Eight steel pins on a robot joint's output need support at their free ends, and two bearings need a seat there. Depths are taken down from the face next to the gear disc, which rubs on it in grease.

The pins are 4.5 mm h8 on a 30 mm circle, each within a 0.025 mm zone. They enter to 1.8, and their ends can be tapped. An output bearing, bore 25 mm, sits outside from 4.6 to 11.6, and an M24 x 0.5 nut presses it from below, down to 13.4. A shaft bearing, outside 19 mm, sits inside from 5.4 to 11.4 and goes in from above. An 18 mm collar on the shaft turns at 0.25 to 0.75. Above it a roller cage, 19.4 mm across, circles 0.4 mm off the axis and reaches down to 0.2.

The housing's bore is 38 mm down to 3.4, then 35.2 mm down to 4.6, a lip that stops the output bearing's outer ring against the nut's push. Loads are 1,350 N on the outer bearing, 520 N on the inner. Yearly need: 1,200.

All eight pins must enter together though each may lie off its place. The sockets are therefore 4.55 mm H8, held to the same 0.025 mm zone as the pins, and the 0.05 mm of play takes up both. Retaining compound fills it.

Screws of M2.5 pass 2.7 mm holes in the 1.1 mm floor under each socket and draw the pins down. Their 1.4 mm button heads fit in the 1.7 mm above the output bearing.

It is turned from 7075-T6, for low mass, and hard anodised where the disc rubs. Hub and thread come first, then the inner seat true to them. The seats are 25.01 and 18.99 mm, with 3 mm of wall between, or 2.1 mm at the thread's undercut. A 17 mm lip stops the shaft bearing, and a 20.6 mm bore clears the collar and the roller cage, which sweeps 20.2 mm. The 36.4 mm rim runs 0.8 mm clear of the housing.

CAD program (build123d, mm):

```python
"""Rear carrier. The face next to the gear disc lies at z = 19.4; depths run down from it, toward z = 0."""

import math
from build123d import *

EDGE = 0.3  # edge breaks and lead-ins
END_PLAY = 0.05
RING_FIT = 0.01
OUTPUT_N = 8
REAR_BEARING = (25, 37, 7)  # 6805
TAIL_BEARING = (8, 19, 6)
NUT_M = 24
NUT_T = 1.8
DISC_T = 4.6
SPACER_T = 0.5
POST_PCD = 30
POST_D = 4.5
POST_SEAT = 1.8
POST_POSITION = 0.025  # the zone in which the axis of each pin, and of each socket in the carrier, lies
POST_SOCKET = POST_D + 2 * POST_POSITION  # its play takes up both zones, so all eight pins go in at once; retaining compound then fills it
NOSE_Z = FLANGE_BACK = 29.3
FRONT_DISC_Z = FLANGE_BACK - END_PLAY - DISC_T
SPACER_Z = FRONT_DISC_Z - END_PLAY - SPACER_T
REAR_DISC_Z = SPACER_Z - END_PLAY - DISC_T
CARRIER_TOP = REAR_DISC_Z - END_PLAY
TAIL_Z = 8
TAIL_TOP = TAIL_Z + TAIL_BEARING[2]
TAIL_LIP_BORE = 17
REAR_BEARING_Z = 7.8
CARRIER_D, CARRIER_Z, CARRIER_BORE, CARRIER_SCREW_CLEAR = 36.4, 16.5, 20.6, 2.7
NUT_Z, UNDERCUT_D, UNDERCUT_W = REAR_BEARING_Z - NUT_T, 23.2, 1


def polar(radius, angle):
    return radius * math.cos(math.radians(angle)), radius * math.sin(math.radians(angle))


def circle_of(pcd, count, start=0):
    return [polar(pcd / 2, start + k * 360 / count) for k in range(count)]


def outline(corners):
    """The (radius, height) points of a half section; a third number chamfers that corner."""
    points = []
    for k, (r, z, *size) in enumerate(corners):
        if not size:
            points.append((r, z))
            continue
        for other in (corners[k - 1], corners[(k + 1) % len(corners)]):
            share = size[0] / math.dist((r, z), other[:2])
            points.append((r + (other[0] - r) * share, z + (other[1] - z) * share))
    return points


def section(corners):
    """A half section in the XZ plane, ready to revolve."""
    with BuildSketch(Plane.XZ) as sketch:
        with BuildLine():
            Polyline(*outline(corners), close=True)
        make_face()
    return sketch.sketch


def blind_hole(d, depth, mouth=0.2):
    """The half section of a flat-bottomed hole below z = 0, with a chamfered mouth."""
    return [(0, 0), (d / 2 + mouth, 0), (d / 2, -mouth), (d / 2, -depth), (0, -depth)]


def cutter(corners):
    with BuildPart() as tool:
        revolve(section(corners), Axis.Z)
    return tool.part


def at_height(z, points):
    return [(x, y, z) for x, y in points]


POSTS = circle_of(POST_PCD, OUTPUT_N)
CARRIER_SEAT_D, TAIL_SEAT_D, UNDERCUT_TOP = REAR_BEARING[0] + RING_FIT, TAIL_BEARING[1] - RING_FIT, REAR_BEARING_Z + UNDERCUT_W
CARRIER = [
    (TAIL_LIP_BORE / 2, NUT_Z, EDGE), (NUT_M / 2, NUT_Z, EDGE), (NUT_M / 2, REAR_BEARING_Z), (UNDERCUT_D / 2, REAR_BEARING_Z),
    (UNDERCUT_D / 2, UNDERCUT_TOP), (CARRIER_SEAT_D / 2, UNDERCUT_TOP, EDGE), (CARRIER_SEAT_D / 2, CARRIER_Z), (CARRIER_D / 2, CARRIER_Z, EDGE),
    (CARRIER_D / 2, CARRIER_TOP, 0.2), (CARRIER_BORE / 2, CARRIER_TOP, EDGE), (CARRIER_BORE / 2, CARRIER_Z),
    (TAIL_SEAT_D / 2, TAIL_TOP), (TAIL_SEAT_D / 2, TAIL_Z), (TAIL_LIP_BORE / 2, TAIL_Z)]

socket = cutter(blind_hole(POST_SOCKET, POST_SEAT))
with BuildPart() as carrier:
    revolve(section(CARRIER), Axis.Z)
    with Locations(*at_height(CARRIER_TOP, POSTS)):
        add(socket, mode=Mode.SUBTRACT)
        Hole(CARRIER_SCREW_CLEAR / 2, CARRIER_TOP - CARRIER_Z)

result = carrier.part
```
